Front half of the cover over a robot hand's palm; the fingers press objects against it.

X runs toward the thumb, Y to the back of the hand, Z to the fingertips (mm).
- Finger joints: (-39.75, 5.5, -11.5), (-13.25, 5.5, -2), (13.25, -6, 1.5), (39.75, 5, -14). They swing 20° both ways and bend 105° forward.
- Thumb joint: (58, 3, -101), pointing along X, turned 23°, swinging up to 45°.
- Each finger's drive is 24.7 wide; its metal frame, 3.2 before the joint, may take load, its pulleys at 6.4 may not.
- Palm frame: M2 threads in its ends at (±52.2, 1, -80.8), and forward at (13.25, -10.35, -80.8).
- Rubber pad 78 x 40 x 1.5, centred on x 0, z -56.
- Back half: from y 15.5; below z -85.5 from y 38.5 where x is under 42.5, and below z -117 from y 24 where x is more.
- Wrist boss: 38 diameter, through (10, 68, -129), leaning 22° forward.
- Grasp on pad: 30 N, briefly 55.
- 50 a year.

Five joints cut into this cover from two directions, and it wraps round the thumb's base. A mould would need slides, which 50 a year can't pay for, so I print it in PA12 powder.

The general wall is 1.8 mm. Behind the pad it is 2.4 mm, and the thicker wall runs on 4 mm past the pad's edge, so its step from 2.8 mm down to 1.8 lies clear of the step at the pad's edge. The upper edge stands only 0.1 mm off the middle finger's metal frame, which lies furthest forward. A firm grasp closes that gap, and this one frame then carries the edge while the pulleys stay free.

Each finger gets a recess with its floor 14 mm below the joint. In front the floor falls away at 17°, which makes room for the bent finger, and the sides flare for the swing.

The three M2 screws sit in 4.8 mm counterbores inside 7.5 mm bosses, with 1.4 mm of nylon under each head. The pad lies in a shallow recess that locates it for bonding.

CAD program (build123d, mm):

```python
"""Palm shell."""

from functools import cache
from math import radians, tan
from build123d import *

KNUCKLE_REAR = 24.7
YOKE_T = 2.2
BASE_L, BASE_W, BASE_DEPTH = 64.1, 24.66, 46
BASE_MIDDLE = 15.65  # behind the bend axis
FRAME_GAP = 5.85  # from the middle to each frame
FRAME_T = 13
SIDE_T = 1.5
FRAME_HALF = BASE_W / 2 - SIDE_T
SIDE_HALF = FRAME_GAP + FRAME_T
EAR_T = 5
GEAR_DROP = 27
SIDE_SHOULDER = (36, 11, 18)  # drop of the shoulder, half width and drop of the top
HAND_HEIGHT = 148.5
HAND_LEAN = 22
FINGER_PITCH = 26.5
KNUCKLES = {"little": (-1.5 * FINGER_PITCH, 5.5, -11.5), "ring": (-0.5 * FINGER_PITCH, 5.5, -2),
            "middle": (0.5 * FINGER_PITCH, -6, 1.5), "index": (1.5 * FINGER_PITCH, 5, -14)}
THUMB_AT, THUMB_TURN = (58, 3, -101), -23
FRAME_BOTTOM = -83.5
FRAME_END, FRAME_FRONT, FRAME_BACK = 52.2, -1.5, 44
SEAT_HALF = 20
SHELF = (-5, 28, 64.5, 6)  # left, right, back, thickness
WRIST_AT = (10, 15, 3.5)  # its screws reach so far past the spigot
COLUMN_D = 30
WRIST_T = 7
SPIGOT_H = 3
WRIST_SOCKET = (38, 37, 10, 6)  # diameter, flats and depth of the boss that the column drops into, and height of its three screws
PALM_ROWS = [(-145.2, 22, -17, 42, 36, 95, 6, 8, 26), (-131, 18, -18, 49, 16, 88, 13, 8, 28), (-114, 12, -26, 54, -8, 80, 25, 11, 28),
             (-99, 5, -44, 56, -13, 75, 18, 13, 31), (-85, 0, -55, 55, -17, 72, 14, 14, 34), (-70, 0, -55, 55, -17, 66, 14, 14, 29),
             (-56, 0, -54.5, 55, -17, 60, 14, 14, 26), (-42, 0, -54.5, 55, -17, 53, 14, 14, 19), (-30, 0, -53.5, 54, -16.3, 49, 16, 16, 18),
             (-20, 0, -44, 47, -15, 46, 15, 15, 15), (-12.5, 0, -29, 29, -9, 40, 10, 10, 10)]
SHELL_WALL = 1.8
SHELL_SPLIT, SHELL_SEAM, SHELL_GRIP = 15.5, 0.2, 1.4
SHELL_HEEL = [(42.5, 38.5, -85.5), (70, 24, -117)]  # right, back and top of the steps by which the palm shell runs on round the thumb's base
WRIST_SLOT = 29
SHELL_PLAY = 0.3
SHELL_REST = 0.1  # in a grasp the palm shell's upper edge gives so far, and then bears on the middle finger's base frame, clear of its pulleys
SOCKET = (12.8, 14, 17, 1.1)  # half width, depth, front slope and wall of a knuckle's recess
SOCKET_BREAK = -2  # where its floor starts to slope
SOCKET_MOUTH, THUMB_FLARE = (-4, 1.2, 2.5), 10  # start, step and flare by which it opens for a link that is bent and swung
SOCKET_WIDER = {"little": (5, 0), "ring": (1, 0.2), "middle": (1, 1), "index": (0, 5), "thumb": (1.2, 1.2)}  # left and right: no thin wall is left between or beside them
POST_SLOT, THUMB_SLOT = (22.4, 27.4), (27, 27.4)  # round the posts, the ears and their screws; the shells pass the thumb's at a slant
SHELL_SCREWS = (1, 41.5, -80.8)  # front, back and height
SHELF_SCREW = 22
SHELL_HEAD_ROOM, SHELL_BOSS = 4.8, 7.5  # counterbores for the shells' pan heads, and the bosses round them
PALM_PAD = (78, 40, 1.5, 8)  # width, height, thickness and corner radius
PALM_PAD_AT = (0, -16.6, -56)
PAD_WALL, PAD_WALL_RIM = 2.4, 4  # the wall behind the pad, which takes the grasp, and how far it runs on round the pad
SIDE_WINDOW = [(-45, -28.7), (3.5, -33)]  # front and floor of the two steps under the little finger; the first leaves a wall over the fast belt
PALM_HOLE = (9.5, -38, 2)
HEEL, HEEL_H = (*PALM_ROWS[0][:2], -24.5, -8, 36.5, 63, 2.5, 6, 6), 28  # the square corner of the heel, as a row of the skin
HEEL_HOLES, HEEL_HOLE_D = [(36, -125.5), (43, -124)], 1.5
PLUG_AT = (-25, 13.5, 40)
PLUG_COLLAR = (18.4, 22, 3, 9)  # bore, diameter, from and to: the back shell stands clear of the plug
THREADS = {1.6: (0.35, 1.8, 3, 1.6), 2: (0.4, 2.4, 3.8, 2), 2.5: (0.45, 2.9, 4.5, 2.5), 3: (0.5, 3.4, 5.5, 3), 6: (1, 6.6, 10, 6)}
PAN_HEADS = {1.6: (3.2, 1.3), 2: (4, 1.6)}
HANGING = (Align.CENTER, Align.CENTER, Align.MAX)
FLIP = Rot(180, 0, 0)
HAND = Pos(0, 0, HAND_HEIGHT) * Rot(-HAND_LEAN, 0, 0)
MODULES = {**{name: Pos(at) for name, at in KNUCKLES.items()}, "thumb": Pos(THUMB_AT) * Rot(0, 90, 0) * Rot(0, 0, THUMB_TURN)}
WRIST = HAND.inverse() * Pos(WRIST_AT)
COLUMN_FOOT = SPIGOT_H + WRIST_T
PLUG = WRIST * Pos(PLUG_AT) * Rot(-90, 0, 0)
PAD_LAND = Pos(PALM_PAD_AT) * Rot(90, 0, 0)


def facing(point, normal):
    """A place on a face, with Z pointing out of it."""
    return Plane(origin=point, z_dir=normal).location


def pad(sketch, z0, z1, mode=Mode.ADD):
    extrude(Pos(0, 0, z0) * sketch, amount=z1 - z0, dir=(0, 0, 1), mode=mode)


def pocket(sketch, z0, z1):
    pad(sketch, z0, z1, Mode.SUBTRACT)


def drilled(d, depth, places):
    with Locations(places):
        Cylinder(d / 2, depth, align=HANGING, mode=Mode.SUBTRACT)


def head_room(d):
    return THREADS[d][2] + 0.5


def outline(rects=(), circles=(), corner=0, hollow=0):
    """Rectangles (x0, x1, y0, y1) and circles (x, y, r) as one sketch, its outer and inner corners rounded."""
    with BuildSketch() as s:
        for x0, x1, y0, y1 in rects:
            with Locations(((x0 + x1) / 2, (y0 + y1) / 2)):
                Rectangle(x1 - x0, y1 - y0)
        for x, y, r in circles:
            with Locations((x, y)):
                Circle(r)
    return rounded(s.sketch, corner, hollow)


def rounded(sketch, corner=0, hollow=0):
    """The sketch with a radius on each outer corner and another in each inner corner."""
    face = sketch.face()
    for radius, outer in ((corner, True), (hollow, False)):
        picked = []
        for v in face.vertices() if radius else []:
            at = Vector(v)
            ways = [e % t * (1 - 2 * t) for e in face.edges() for t in (0, 1) if (e @ t - at).length < 1e-5]
            between = ways[0] + ways[1]
            if between.length > 0.05 and face.is_inside(at + between.normalized() * 0.02) == outer:
                picked.append(v)
        if picked:
            face = face.fillet_2d(radius, picked)
    return Sketch([face])


def polygon(points, corner=0, hollow=0):
    with BuildSketch() as s:
        with BuildLine():
            Polyline(points, close=True)
        make_face()
    return rounded(s.sketch, corner, hollow)


def side_outline(play=0):
    shoulder, top_half, top = SIDE_SHOULDER
    right = [(SIDE_HALF + play, 0.2 - BASE_L), (SIDE_HALF + play, -shoulder), (top_half + play, -top)]
    return polygon(right + [(-x, y) for x, y in right[::-1]], 2)


def centred(size, corner):
    return outline([(-size[0] / 2, size[0] / 2, -size[1] / 2, size[1] / 2)], corner=corner)


def shell_screws(lift=0):
    """Three screws for each shell: one in each end of the palm frame, and one in its front or in its shelf."""
    front, back, z = SHELL_SCREWS
    x, y, _ = KNUCKLES["middle"]
    places = [facing((side * FRAME_END, at, z), (side, 0, 0)) for at in (front, back) for side in (-1, 1)]
    places += [facing((x, y + BASE_MIDDLE - SEAT_HALF, z), (0, -1, 0)), facing((SHELF_SCREW, SHELF[2], z), (0, 1, 0))]
    return [at * Pos(0, 0, lift) for at in places]


def wrist_screws(r, z):
    """Three screws through the flange's boss into the column; the back shell has a hole over each."""
    return [facing((r * x, r * y, z), (x, y, 0)) for x, y in ((1, 0), (0, 1), (-1, 0))]


def palm_section(row, inset=0, lift=0):
    z, lean, x0, x1, y0, y1, left_r, right_r, back_r = row
    with BuildSketch(Plane(Pos(0, 0, z) * Rot(lean, 0, 0)).offset(lift)) as s:
        add(outline([(x0 + inset, x1 - inset, y0 + inset, y1 - inset)]))
        for end, r in ((0, left_r), (-1, right_r)):
            fillet(s.vertices().group_by(Axis.Y)[0].sort_by(Axis.X)[end], r - inset)
        fillet(s.vertices().group_by(Axis.Y)[-1], back_r - inset)
    return s.sketch


def knuckle_recesses(grow=0):
    """Room in the palm for each knuckle to swing and its first link to bend."""
    half, depth, slope, _ = SOCKET
    mouth, wider, angle = SOCKET_MOUTH
    fall = (45 + SOCKET_BREAK) * tan(radians(slope))
    for name, at in MODULES.items():
        back = (KNUCKLE_REAR + YOKE_T + 3 if name == "thumb" else 60) + grow
        flare = (45 + mouth) * tan(radians(THUMB_FLARE if name == "thumb" else angle))
        left, right = ([(side * (half + grow + x), y) for x, y in ((more, back), (more, mouth + grow), (more or wider, mouth + grow), ((more or wider) + flare, -45))]
                       for side, more in zip((-1, 1), SOCKET_WIDER[name]))
        with BuildPart(mode=Mode.PRIVATE) as recess:
            extrude(Plane.YZ * polygon([(back, 30), (-45, 30), (-45, -depth - grow - fall), (SOCKET_BREAK, -depth - grow), (back, -depth - grow)]), amount=30, both=True)
            pad(polygon(list(dict.fromkeys(left + right[::-1]))), -45, 30, Mode.INTERSECT)
        add(at * recess.part, mode=Mode.SUBTRACT)
    rear = SHELL_SPLIT + SHELL_PLAY + grow
    for front, floor in SIDE_WINDOW:
        extrude(Plane.YZ.offset(KNUCKLES["little"][0] + half + grow) * outline([(front - grow, rear, floor - grow, 0)]), amount=-45, mode=Mode.SUBTRACT)
    over_thumb = outline([(-45, rear, THUMB_AT[2], FRAME_BOTTOM + grow)])
    extrude(Plane.YZ.offset(THUMB_AT[0] - depth - grow) * over_thumb, amount=45, mode=Mode.SUBTRACT)


@cache
def palm_skin():
    """Both shells as one hollow body."""
    last, reach = len(PALM_ROWS) - 1, FRAME_GAP + EAR_T + SHELL_PLAY
    steep = {0: 1.1, 1: 1.4, 2: 1.3, 3: 1.3, last - 1: 1.5, last: 1.1}  # rows where the skin slopes lie further in
    with BuildPart() as room:
        loft([palm_section(row, SHELL_WALL * steep.get(k, 1), SHELL_WALL * ((k == 0) - (k == last))) for k, row in enumerate(PALM_ROWS)])
        knuckle_recesses(SOCKET[3])
        drilled(SHELL_BOSS, 8, [at * FLIP for at in shell_screws()])
        extrude(PAD_LAND * centred([size + 2 * PAD_WALL_RIM for size in PALM_PAD[:2]], PALM_PAD[3] + PAD_WALL_RIM), amount=PAD_WALL, both=True, mode=Mode.SUBTRACT)
    with BuildPart() as p:
        loft([palm_section(row) for row in PALM_ROWS])
        extrude(palm_section(HEEL), amount=HEEL_H)
        knuckle_recesses()
        add(room.part, mode=Mode.SUBTRACT)
        extrude(palm_section(HEEL, SHELL_WALL, SHELL_WALL + 0.4), amount=HEEL_H, mode=Mode.SUBTRACT)
        for name, at in MODULES.items():
            extrude(at * Pos(0, BASE_MIDDLE, -GEAR_DROP) * centred(THUMB_SLOT if name == "thumb" else POST_SLOT, 0.5), amount=GEAR_DROP, mode=Mode.SUBTRACT)
            across = Plane(at * Pos(0, BASE_MIDDLE, SHELL_PLAY) * Plane.YZ.location)
            extrude(across * side_outline(SHELL_PLAY), amount=BASE_W / 2 + SHELL_PLAY, both=True, mode=Mode.SUBTRACT)
            gear = [at * facing((0, BASE_MIDDLE, -GEAR_DROP), (0, 1, 0))]
            drilled(2 * (FRAME_HALF + SHELL_PLAY) - 0.02, SIDE_HALF + SHELL_REST, gear)
            drilled(2 * FRAME_HALF - 4, BASE_DEPTH / 2 - SHELL_PLAY, gear)
        for x, y, z in (KNUCKLES["little"], KNUCKLES["index"]):  # beside the outer fingers the wall ends with their side plates
            pocket(outline([(*sorted((x, 2 * x)), y + BASE_MIDDLE - reach, y + BASE_MIDDLE + reach)]), z - SIDE_SHOULDER[2], 0)
        pocket(outline([(-FRAME_END, FRAME_END, FRAME_FRONT - SHELL_PLAY, FRAME_BACK + SHELL_PLAY)]), FRAME_BOTTOM - SHELL_PLAY, FRAME_BOTTOM + SHELF[3])
        drilled(THREADS[2][1], 3, shell_screws(SHELL_GRIP))
        drilled(SHELL_HEAD_ROOM, 8, [at * FLIP for at in shell_screws(SHELL_GRIP)])
        (front, _, height), half = SHELL_SCREWS, PAN_HEADS[2][0] / 2  # the counterbore over the thumb opens to the shell's edge
        extrude(Plane.YZ.offset(FRAME_END + SHELL_GRIP) * outline([(front - half, front + half, FRAME_BOTTOM - SHELL_PLAY, height)]), amount=8, mode=Mode.SUBTRACT)
        with Locations(PLUG * Pos(0, 0, PLUG_COLLAR[3])):
            Cylinder(PLUG_COLLAR[1] / 2, PLUG_COLLAR[3] - PLUG_COLLAR[2], align=HANGING)
            Cylinder(PLUG_COLLAR[0] / 2, PLUG_COLLAR[3], align=HANGING, mode=Mode.SUBTRACT)
        drilled(WRIST_SOCKET[0] + 2 * SHELL_PLAY, 2 * COLUMN_FOOT, [WRIST * FLIP])
        drilled(head_room(3) + 0.5, 20, [WRIST * at * FLIP for at in wrist_screws(WRIST_SOCKET[1] / 2, COLUMN_FOOT + WRIST_SOCKET[3])])
        extrude(PAD_LAND * centred([size + 2 * SHELL_PLAY for size in PALM_PAD[:2]], PALM_PAD[3]), amount=2 * PALM_PAD[2], mode=Mode.SUBTRACT)
        r = COLUMN_D / 2 + SHELL_PLAY  # the flange covers this slot
        extrude(WRIST * outline([(-r, r, -WRIST_SLOT, 0)], [(0, 0, r)]), amount=2 * COLUMN_FOOT, mode=Mode.SUBTRACT)
        drilled(PALM_HOLE[2], 6, [facing((-FRAME_END, *PALM_HOLE[:2]), (1, 0, 0))])
        drilled(HEEL_HOLE_D, 2 * SHELL_WALL, [facing((HEEL[2], *at), (-1, 0, 0)) for at in HEEL_HOLES])
    return p.part


side = -1
mode = Mode.INTERSECT

wide, gap = 2 * FRAME_END, side * SHELL_SEAM / 2
with BuildPart() as front:
    pad(outline([(-wide, wide, -wide, SHELL_SPLIT + gap)]), -HAND_HEIGHT, 0)
    for right, back, top in SHELL_HEEL:
        pad(outline([(-wide, right + gap, -wide, back + gap)]), -HAND_HEIGHT, top + gap)
with BuildPart() as p:
    add(palm_skin())
    add(front.part, mode=mode)

result = p.part
```
